Round the front and sides of a driverless truck runs a rubber contact edge that stops it on touch. Please design what carries this edge; we build 300 trucks a year.

The edge is self-adhesive, 30 high and 20 thick, and needs a smooth face without joints or steps. Behind it is a 4 mm steel wall with its sides at y = ±318. The front corners have a radius of 83 about x = 243, y = ±235, and the front bows gently at a radius of 1,034. x is from the fork heel. The edge starts at x = 74 on both sides, centred 30 above the floor, and its cable enters the wall on the right at x = 90.

Warning lamps on the same wall stand 14 proud and must not be hit, even with the rubber squashed flat. The drive can push with 2.2 kN.

The carrier has to hold the rubber off the wall by more than the lamps' 14 mm. A solid flat bar 15 thick does that with 1 mm to spare when the rubber is fully squashed, and needs no brackets.

The bar is 30 high, like the contact edge, so the adhesive has its whole width. It is S235, about 1.1 m long, bent to the wall's own curve: the inner corner radius is 83 and the outer 98. It lies against the wall all the way, so a 2.2 kN push goes straight through into the wall and does not bend the bar between supports. S235 bends readily and welds to the wall.

Both ends stop at x = 74, with the rubber. One 8 mm hole on the right, at x = 90, lets the cable through behind the edge, where nothing can catch it.

CAD program (CadQuery, mm):

```python
"""Bumper bar. z = 0 is its mid-height, 30 above the floor."""

from math import cos, radians, sin, tan
import cadquery as cq

HEAD_W = 642
CORNER_X, CORNER_R, BOW, BOW_FLAT = 243, 86, 14, 5  # the front bows out by 14 degrees a side
BOW_R = (HEAD_W / 2 - CORNER_R) / sin(radians(BOW)) + CORNER_R - BOW_FLAT / tan(radians(BOW))
COVER_T = 2
COVER_PLAY = 1  # between the truck's hood and the wall behind the bar
SKIRT_IN = COVER_T + COVER_PLAY
BUMPER_X = 74
BUMPER_H = 30
BAR_W = 15


def polar(r, angle, x=0, y=0):
    return x + r * cos(radians(angle)), y + r * sin(radians(angle))


def front_plan(x, grow=0):
    """The head's plan from x on the right, round the front, to x on the left, closed across the back."""
    side = HEAD_W / 2 + grow
    centre = (CORNER_X, CORNER_R - HEAD_W / 2)
    mid_x, mid_y = polar(CORNER_R + grow, -(90 + BOW) / 2, *centre)
    end_x, end_y = polar(CORNER_R + grow, -BOW, *centre)
    bow_x, bow_y = polar(BOW_FLAT, 90 - BOW, end_x, end_y)
    crown_x = bow_x + (BOW_R + grow) * (1 - cos(radians(BOW)))
    return (
        cq.Workplane("XY")
        .moveTo(x, -side)
        .lineTo(CORNER_X, -side)
        .threePointArc((mid_x, mid_y), (end_x, end_y))
        .lineTo(bow_x, bow_y)
        .threePointArc((crown_x, 0), (bow_x, -bow_y))
        .lineTo(end_x, -end_y)
        .threePointArc((mid_x, -mid_y), (CORNER_X, side))
        .lineTo(x, side)
        .close()
    )


BAR_GROW = BAR_W - SKIRT_IN

bar = front_plan(BUMPER_X, BAR_GROW).extrude(BUMPER_H / 2, both=True)
bar = bar.cut(front_plan(BUMPER_X, BAR_GROW - BAR_W).extrude(BUMPER_H / 2, both=True))
hole = (
    cq.Workplane("XZ", origin=(BUMPER_X + 16, -HEAD_W / 2 - BAR_GROW, 0))
    .circle(8 / 2)
    .extrude(-BAR_W)
)

result = bar.cut(hole)
```
